- Spaces a vacuum gripper 196 mm below a robot's tool flange, so that the wrist stays clear of the cartons.
- Datum: the top of the gripper's body.
- Both neighbours have the same pattern: four M6 threads on a 50 mm circle, a 31.5 mm pilot bore and a 6 mm pin hole on that circle. The pilot is 5 mm deep in the gripper and 6 mm in the robot.
- An air union stands in the middle of the robot's pilot. Its hexagon is 19 mm across flats. An 8 mm air tube runs down from it and leaves sideways to an ejector, whose inlet is 18 mm above the datum.
- Load: 25 kg, and 50 N m of bending when the arm stops hard.
- Its mass comes off the payload.
- 150 a year; screws must be reached from the side.

A hollow shaft with a flange at each end keeps the air tube inside and costs little payload. The bore follows from the union: its hexagon measures 21.9 mm over the corners, so I bore 23 mm. With a waist of 32 mm the wall is 4.5 mm.

A slot 12 mm wide, from 14 to 44 mm above the gripper, lets the 8 mm tube out at the ejector's height. It is also the weakest section. Even with the full 50 N m there, the remaining 1.5 cm³ of section modulus gives 33 MPa, which is low for 6061-T6.

The flanges are 63 mm across and 10 mm thick. The M6 heads on the 50 mm circle clear the waist by 4 mm, so a key reaches them from the side. A 4 mm spigot at each end enters the neighbour's pilot without touching its floor.

It is turned from bar, bored from both ends and slotted on the mill.

The part in OpenSCAD (millimetres):

```openscad
// Gripper stem.

$fn = 96;

SLIP = 0.1;
EDGE = 0.5;
TOOL_PCD = 50;
TOOL_PILOT = 31.5;
STEM_L = 196;
STEM_D = 32;
STEM_BORE = 23;
STEM_FLANGE = 63;
STEM_T = 10;
STEM_SLOT = [12, 20, 38];  // width, z0, z1
CLEAR = 6.6;  // M6
DOWEL_D = 6;
DOWEL_DEPTH = 7;
eps = 0.01;

module stem_profile() {
    bore = STEM_BORE / 2;
    pilot = (TOOL_PILOT - SLIP) / 2;
    rim = STEM_FLANGE / 2;
    waist = STEM_D / 2;
    low = [
        [bore, -3], [bore + 1, -4],
        [pilot - EDGE, -4], [pilot, EDGE - 4], [pilot, 0],
        [rim - EDGE, 0], [rim, EDGE], [rim, STEM_T],
        [waist, STEM_T]
    ];
    high = [for (i = [len(low) - 1 : -1 : 0]) [low[i][0], STEM_L - low[i][1]]];
    polygon(concat(low, high));
}

// Screw and dowel holes of one flange, from its face at z = 0 inward
module stem_bores() {
    for (k = [0 : 3])
        rotate([0, 0, (k + 0.5) * 90])
            translate([TOOL_PCD / 2, 0, -1])
                cylinder(d = CLEAR, h = STEM_T + 1 + eps);
    translate([0, -TOOL_PCD / 2, -1])
        cylinder(d = DOWEL_D, h = DOWEL_DEPTH + 1);
}

module air_slot() {
    hull()
        for (z = [STEM_SLOT[1], STEM_SLOT[2]])
            translate([0, 0, z])
                rotate([-90, 0, 0])
                    cylinder(d = STEM_SLOT[0], h = STEM_D / 2 + 1);
}

difference() {
    rotate_extrude() stem_profile();
    stem_bores();
    translate([0, 0, STEM_L]) mirror([0, 0, 1]) stem_bores();
    air_slot();  // the air tube leaves here
}
```
